- Ends the feed of a rotating thread-insert tool by landing on the workpiece, at a depth the user sets.
- Runs on an M10 × 1.5 - 6g thread. Measured from the tool's nose, the full thread ends at 46.3 mm and the landing face must reach 25 mm.
- Behind it a lock nut 7.5 mm long is tightened against its rear face with 5 Nm; that nut's contact ring is 10.6 to 13 mm across.
- The workpiece has a tapped hole 11.9 mm over the thread, lightly countersunk, often beside a rib: 18 mm clear across.
- Lands with up to 500 N while turning.
- Held by an open spanner during setting, with a second spanner on the lock nut.
- Oil and chips; 2,000 a year.

The landing face has to be wider than the 11.9 mm hole, round, and square to the thread. A 13.5 mm collar with a 0.25 mm chamfer gives a flat 13 mm across. Around a 12.5 mm countersink 10 mm² of it is left, so 500 N presses with 50 MPa. A countersink must stay under 13 mm.

The collar is 6 mm long and keeps the hexagon's corners off the work. Behind it, 7 mm of hexagon takes the spanner. The 13 mm total fits the 13.8 mm left on the thread.

14 mm across flats measures 16.2 mm over the corners; 16 mm would measure 18.5 mm and foul the rib. So the nut is cut from 14 mm C45 hexagon bar, with the collar, faces and chamfers turned. Face and thread are made in one chucking, which keeps them square. Both mouths are countersunk to 10.6 mm.

The part in FreeCAD (millimetres):

```python
"""Stop nut. z = 0 is the landing face, not the tool's nose; z runs back towards the lock nut."""

import math

import FreeCAD as App
import Part
from FreeCAD import Vector

THREAD_D = 10
NUT_AF = 14  # ISO 691 spanner size; both nuts are tapped DIN 13 M10 x 1.5 - 6H
NUT_CHAMFER = 30  # degrees
NUT_MOUTH_D = 10.6  # countersink
STOP_L, COLLAR_D, COLLAR_L, COLLAR_CHAMFER = 13, 13.5, 6, 0.25
NUT_CORNER = NUT_AF / 2 / math.cos(math.radians(30))
STOP_FRONT = [(COLLAR_D / 2 - COLLAR_CHAMFER, 0), (COLLAR_D / 2, COLLAR_CHAMFER), (COLLAR_D / 2, COLLAR_L)]
length = STOP_L
front = STOP_FRONT
back_d = COLLAR_D

slope, sink = math.tan(math.radians(NUT_CHAMFER)), (NUT_MOUTH_D - THREAD_D) / 2
(r, z), rim = front[-1], NUT_CORNER + 1

corners = [Vector(NUT_CORNER * math.cos(math.radians(60 * i)),
                  NUT_CORNER * math.sin(math.radians(60 * i)), 0) for i in range(6)]
hexagon = Part.Face(Part.makePolygon(corners + corners[:1]))
prism = hexagon.extrude(Vector(0, 0, length))

profile = [(THREAD_D / 2, sink), (NUT_MOUTH_D / 2, 0), *front, (rim, z + (rim - r) * slope),
           (rim, length - (rim - back_d / 2) * slope), (back_d / 2, length),
           (NUT_MOUTH_D / 2, length), (THREAD_D / 2, length - sink)]
points = [Vector(x, 0, h) for x, h in profile]
turned = Part.Face(Part.makePolygon(points + points[:1])).revolve(Vector(0, 0, 0), Vector(0, 0, 1), 360)

result = prism.common(turned)
Part.show(result)
```
